A robot joint's brake stops a steel star on the motor shaft; the star must then slip on the shaft at 1.2 to 1.8 N m so that the gear isn't overloaded. One of these lies on each side of the star and has to turn with the shaft. The shaft is 25 mm across there, with two flats 23.4 mm apart. Counting up from its shoulder, which is 29 mm across, come one of these, the 1.5 mm star, another of these, and a wave spring of 25.4 by 34 mm that presses with 400 N. A brake pin drops beside the stack, its near side 27.5 mm from the axis. The faces are wiped with oil at assembly. With two in each of three joints, we need 36,000 a year.

The star is steel, so I make its partner phosphor bronze: the pair slides without seizing on a trace of oil. At 36,000 a year a flat washer is stamped in one stroke.

It is 35 mm across and 0.8 mm thick. With a friction radius near 15 mm, two faces give 2 × (0.10 to 0.15) × 400 × 0.015 = 1.2 to 1.8 N m. The pressure is 400 N on 465 mm², or 0.86 MPa, which is mild for rare slips.

The bore has two flats 23.56 mm apart, 0.16 mm looser than the shaft's, so the washer slides on freely yet can't spin. The slipping then happens on the star's faces, not between washer and shaft. Stamping leaves a burr on one side, which would scrape the star, so the washers are tumbled until it is gone. Both sides are then the same, so it can't be fitted wrongly.

One weak point: the lower washer overhangs the 29 mm shoulder by 3 mm all round, so its true friction radius may be smaller. Each joint's slip torque has to be measured.

The model, in CadQuery:

```python
"""Large friction washer."""

import cadquery as cq


class LARGE:
    brake_r = 12.5
    flat = 0.8
    shim_r = 17.5
    flat_r = brake_r - flat


LINING_H = 0.8


def washer_bore(j):
    """Radius of a friction washer's bore, and half the width between its two flats."""
    return j.brake_r + 0.08, j.flat_r + 0.08


j = LARGE

bore, flat = washer_bore(j)
hole = (
    cq.Workplane("XY")
    .circle(bore)
    .extrude(LINING_H)
    .intersect(cq.Workplane("XY").rect(2 * flat, 2 * j.shim_r).extrude(LINING_H))
)
washer = cq.Workplane("XY").circle(j.shim_r).extrude(LINING_H).cut(hole)

result = washer
```
